Two small servo motors in a robot each drive a keyed hub, one a pinion, the other a reducer's wave generator, and each hub has to be clamped against the shaft's shoulder from the end. The hub's bore is 14 mm, about 15 at its chamfered mouth, and its keyway, 5 mm wide and 2.3 mm deep, runs out through the hub's face; the shaft ends 0.5 to 1 mm below the hub's face. An M5 screw of class 12.9, with an 8.5 mm head 5 mm high, goes into the shaft and pulls with about 10 kN. The smaller hub is 26 mm across. In front of the hub, 10 mm is free for clamping piece and screw head together. The drives reverse all day, in grease. Two per robot make 1,600 a year.

An ordinary M5 washer is 10 mm across and would drop into the 14 mm bore; a wide thin one would dish into it. This one is a disc of 20 mm, 4 mm thick, with a 5.5 mm hole. With the screw's head it takes 9 of the 10 mm.

Under the head the pressure is 10,000 / 33 = about 300 MPa, and bending across the disc averages about 410 MPa. Mild steel yields at both, and the clamp would slacken under the reversals. The disc is therefore turned from 42CrMo4 bar and hardened and tempered to 38 HRC, which stands roughly 1,000 MPa. It is blackened afterwards.

On the hub it rests on a ring from 15 to 19 mm, inside the edge chamfers. That is 107 mm², of which the open keyway takes about 10: 10,000 / 97 = 103 MPa, which a steel hub bears easily. Both faces are alike, so it can't be fitted the wrong way round.

The model, in OpenSCAD:

```openscad
// Shaft washer.

$fn = 96;

SHAFT_WASHER = [5.5, 20, 4];  // bore, outside, thick
CHAMFER = 0.5;


module end_plate_section(bore, outside, thick) {
    polygon([
        [bore / 2, 0],
        [outside / 2 - CHAMFER, 0],
        [outside / 2, CHAMFER],
        [outside / 2, thick - CHAMFER],
        [outside / 2 - CHAMFER, thick],
        [bore / 2, thick]
    ]);
}


rotate_extrude()
    end_plate_section(SHAFT_WASHER[0], SHAFT_WASHER[1], SHAFT_WASHER[2]);
```
